Design the block that joins a robot hand's palm to its wrist. Datum: centre of the wrist tongue's top; x to the thumb, y to the back, z to the fingers.

- Tongue: 14 × 14 mm, from below; M3 cross holes along x at z −5 and −13, nuts inside it.
- Index and middle bones: 8.4 × 6 mm, roots at (17.5, 0, 45) and (−3, 0, 45), leaning 4° and 2° thumbward; they end 3 mm below, with M3 holes 1 and 9 mm above.
- Ring and little hinge bases: 8 mm wide, 21 mm long, under axes at (−18, −2, 30) and (−38.5, −7.5, 29), leaning 7° and 14° away, rolled 11° and 23° with their palm sides to the thumb, backs 1 mm behind the axes; one M3 screw each, 16 mm down.
- Palm piston: M3 pivot at (−42.7, −21.5, 5.3).
- Thumb mount: beyond x = 12.5, below z = 37; two M2 screws along y at x = 15.7 and 20, z = 3.

A stalled wrist gives 2.2 N m in bending, and 3.1 N m in tilting about a y axis 49 mm below the datum. Ten a year.

Seven neighbours meet here at different angles, so one piece keeps them in line. Powder-printed PA12 makes the leaning pockets without supports or tools.

The body is 15 mm thick. A tower up to z = 58 takes the two fixed bones in pockets 16 mm deep, open at the top. Each bone slides in and is bolted through, with nuts in hexagon pockets on the palm side.

The hinge bases drop into slots open to the palm and are screwed from the back. On the little-finger side a wing follows that base's lean and roll, and carries the piston's boss with a brass insert.

Below, two jaws 17.5 mm high hold the tongue. The slot is 0.3 mm wide of it, and the bolts pull it against the thumb-side jaw. In bending, two bolts 8 mm apart take 280 N each; over 3 × 11 mm of jaw that is 8.5 MPa. In tilting, with the open fingertips held 220 mm above the datum, 2.54 N m reaches the jaws. One way, the thumb-side jaw takes it all at its root, 5.5 × 13 mm between the slot and the thumb's corner: 39 MPa if the step there carries nothing, against about 48 MPa for printed PA12. It holds, but this is the block's weak spot.

The thumb's corner is cut away, except for a 5 mm step that takes its two screws.

CAD program (build123d, mm):

```python
"""Carpal block."""

from collections import namedtuple
from build123d import *

X = Vector(1, 0, 0)
Y = Vector(0, 1, 0)
UP, DOWN = (Align.CENTER, Align.CENTER, Align.MIN), (Align.CENTER, Align.CENTER, Align.MAX)
NUT_AF = 5.5
NUT_H = 2.4
INSERT_D, INSERT_L = 4, 4  # brass heat-set insert M3
CLEAR = {2: 2.3, 3: 3.3}
SINK = {2: 4.2, 3: 6}  # counterbores
RUN, SLIP = 0.3, 0.15  # play of printed pieces that move, and that are pushed together
Finger = namedtuple("Finger", "root fan roll bone proximal middle spread mcp pip dip")  # the last four: the angles it stands at
FINGERS = {
    "index": Finger((17.5, 0, 45), 4, 0, 53, 41, 27, 12, 20, 30, 20),
    "middle": Finger((-3, 0, 45), 2, 0, 50, 46, 29, 7, 30, 50, 20),
    "ring": Finger((-18, -2, 30), -7, 11, 57, 41, 27, -6, 45, 50, 20),
    "little": Finger((-38.5, -7.5, 29), -14, 23, 51, 30, 26, -2, 60, 50, 50),
}
CUP = {"ring": 20, "little": 30}
LUG_R, LUG_T = 5.5, 3
INNER_X = 4.6
OUTER_X = INNER_X + RUN
WASHER_SINK = 0.8
SLEEVE_X = OUTER_X + LUG_T - WASHER_SINK + RUN  # half the length of a hinge's pivot sleeve
BONE_Y = 3
BONE_X = 4.2
ROOT_BOLTS = (1, 9)
ROOT_DEPTH = 3
ROOT_NUT = -6.2
BASE_X, BASE_Y, BASE_L, BASE_SCREW, BASE_SEAT, BASE_NECK = 4, (-10, 1), 21, -16, 4, 8
CARPAL_Y, CARPAL_H, CARPAL_R = (-9, 6), 22, 2.5
TOWER_RIB = (4, 1)  # along the notch: wide, high
NOTCH_X, TOWER = 12.5, [(-11, CARPAL_H), (-11, 58), (22, 58), (26, 53), (26, 43), (12.5, 37)]
WING_X, WING_Y, WING_TOP = (-14.5, 12), (-11.5, 5), -10
JAW_X = (-28, 23)
JAW_H = 17.5
JAW_BOLTS = (-5, -13)
JAW_SEAT = 18
STEP_X, STEP_Y, STEP_H, LEDGE_SCREWS = 23, -4, 6, (15.7, 20)
CUP_BARREL_AT = (-9, -22)
EYE_R = 4.5
TONGUE_W = 14


def both(half):
    return -half, half


def on(at, along):
    """The place of a screw or hole at a point, with its z axis along a direction."""
    return Plane(at, z_dir=along).location


FLIP = Rot(0, 180, 0)
ROOTS = {name: Pos(*f.root) * Rot(0, f.fan, 0) * Rot(0, 0, f.roll) for name, f in FINGERS.items()}  # in the carpal block


def hole(d, depth, *places):
    """Holes that go down from each place, against its z axis."""
    with Locations(*places):
        Cylinder(d / 2, depth, align=DOWN, mode=Mode.SUBTRACT)


def boss(d, height, *places):
    with Locations(*places):
        Cylinder(d / 2, height, align=UP)


def screw_seat(size, depth, *places, room=20):
    """A counterbore above each place and a clearance hole below it."""
    with Locations(*places):
        Cylinder(SINK[size] / 2, room, align=UP, mode=Mode.SUBTRACT)
        Cylinder(CLEAR[size] / 2, depth, align=DOWN, mode=Mode.SUBTRACT)


def block(xs, ys, zs, mode=Mode.ADD, at=Location()):
    with Locations(at * Pos(sum(xs) / 2, sum(ys) / 2, sum(zs) / 2)):
        Box(*(abs(b - a) for a, b in (xs, ys, zs)), mode=mode)


def nut_pocket(depth, *places):
    for place in places:
        with BuildSketch(Plane(place)) as hexagon:
            RegularPolygon(NUT_AF / 2 + SLIP, 6, major_radius=False)
        extrude(hexagon.sketch, amount=depth, mode=Mode.SUBTRACT)


front, back = CARPAL_Y
with BuildPart() as carpal:
    with BuildSketch(Plane.XZ.offset(-back)):
        Polygon((JAW_X[0], 0), (JAW_X[0], CARPAL_H), *TOWER, (NOTCH_X, 0), align=None)
    extrude(amount=back - front)
    fillet([e for e in carpal.edges().filter_by(Axis.Z) if e.center().X > JAW_X[0] and e.center().Y < 0 and e.center().X != NOTCH_X], CARPAL_R)
    with BuildSketch():
        wide, high = TOWER_RIB
        Polygon((NOTCH_X, front), (NOTCH_X - wide - high, front), (NOTCH_X - wide, front - high), (NOTCH_X - high, front - high), align=None)
    extrude(amount=TOWER[-1][1])
    block(WING_X, WING_Y, (-2 * BASE_L, WING_TOP), at=ROOTS["little"])  # the wing follows the palm's arch
    split(bisect_by=Plane.XY)
    block((0, STEP_X), (front, STEP_Y), (0, STEP_H))
    with BuildSketch(Plane.XZ.offset(-back)):  # the jaws that take the wrist's tongue; it is bolted against the thumb's one
        Polygon((JAW_X[0], 0), (JAW_X[0], -JAW_H / 2), (JAW_X[0] + JAW_H / 2, -JAW_H), (JAW_X[1] - 3, -JAW_H), (JAW_X[1], 3 - JAW_H), (JAW_X[1], 0), align=None)
        with Locations((-RUN / 2, -JAW_H / 2)):
            Rectangle(TONGUE_W + RUN, JAW_H, mode=Mode.SUBTRACT)
    extrude(amount=back + TONGUE_W / 2)
    screw_seat(3, 2 * JAW_SEAT, *[on((side * JAW_SEAT, 0, z), X * side) for side in (-1, 1) for z in JAW_BOLTS])
    hole(CLEAR[2], STEP_Y - front, *[on((x, front, STEP_H / 2), -Y) for x in LEDGE_SCREWS])
    for finger, root in ROOTS.items():
        if finger in CUP:
            block(both(BASE_X + SLIP), (-20, BASE_Y[1]), (-BASE_L, 0), Mode.SUBTRACT, root)
            block(both(SLEEVE_X + 2.8), both(20), (-BASE_NECK - RUN, LUG_R + 1), Mode.SUBTRACT, root)
            block(both(SLEEVE_X + 1.4), both(20), (0, 40), Mode.SUBTRACT, root)
            screw_seat(3, BASE_SEAT, root * on((0, BASE_SEAT, BASE_SCREW), Y))
        else:
            block(both(BONE_X + SLIP), (-BONE_Y, BONE_Y + RUN), (-ROOT_DEPTH, 20), Mode.SUBTRACT, root)
            screw_seat(3, BONE_Y - front, *[root * on((0, BONE_Y, z), Y) for z in ROOT_BOLTS])
            nut_pocket(2 * NUT_H, *[root * on((0, ROOT_NUT, z), -Y) for z in ROOT_BOLTS])
    eye = ROOTS["little"] * on((WING_X[0], *CUP_BARREL_AT), -X)
    boss(2 * EYE_R, INSERT_L + 3, eye * FLIP)
    hole(INSERT_D, INSERT_L + 1.5, eye)

result = carpal.part
```
